A 2.66 mm steel lever in a snap switch needs a bearing on its fixed steel axle. The axle's journal is 9.94 mm across and 8.2 mm long, between a collar below and a clip above. The lever's underside runs 1 mm above the collar, and the bearing must be fast in the lever. A spring pushes the lever sideways with up to 262 N along a line 5.6 mm above the collar, and should not tilt it. If a blade welds, the side load reaches about 1 kN. The lever snaps through 60° at each operation, greased once at assembly, in a dry indoor box. Plan for 3,000 bearings a year.

The lever alone would be a poor bearing. Its plate ends 3.7 mm above the collar, while the spring pushes at 5.6 mm, so every snap would tilt it on the axle. The bush is 8 mm long, and the spring's line falls within its length. It has 0.2 mm of end play under the clip.

It is turned from phosphor bronze, which runs well on a greased steel axle, and its bore is reamed to 10 mm for 0.06 mm of play. The worst load gives a mean pressure of 1,000 N / (10 × 8 mm) = 12.5 MPa.

A 13 mm neck passes through the lever, and the 15.9 mm body seats on its upper face. The neck's end is rolled out below to a rim 15.5 mm across and 1 mm high. The rim fixes the bush and also fills the gap down to the collar.

The part in OpenSCAD (millimetres):

```openscad
// Rocker bush. The toggle spring pushes within its length.
// z = 0 is the lever's upper face, 3.66 above the axle's collar.

$fn = 96;

G12 = 2.66;
ROLLED = 1;  // the height of a bush's rolled rim
AXLE_D = 10;
BUSH_L = 8;
ROCKER_BUSH = [AXLE_D, [15.875, BUSH_L - G12 - ROLLED], [13, G12]];

riveted = true;

// Its tail, below z = 0, is rolled out to a rim, or still straight.
module bush(bore, body, tail, riveted = true) {
    d = tail[0];
    grip = tail[1];
    rim_d = d + 2.5;
    straight = ROLLED * (pow(rim_d, 2) - pow(bore, 2)) / (pow(d, 2) - pow(bore, 2));
    bottom = -grip - (riveted ? ROLLED : straight);
    below = riveted
        ? [[d / 2, -grip], [rim_d / 2, -grip], [rim_d / 2, bottom]]
        : [[d / 2, bottom]];

    rotate_extrude()
        polygon(concat(
            [[bore / 2, body[1]], [body[0] / 2, body[1]], [body[0] / 2, 0], [d / 2, 0]],
            below,
            [[bore / 2, bottom]]
        ));
}

bush(ROCKER_BUSH[0], ROCKER_BUSH[1], ROCKER_BUSH[2], riveted);
```
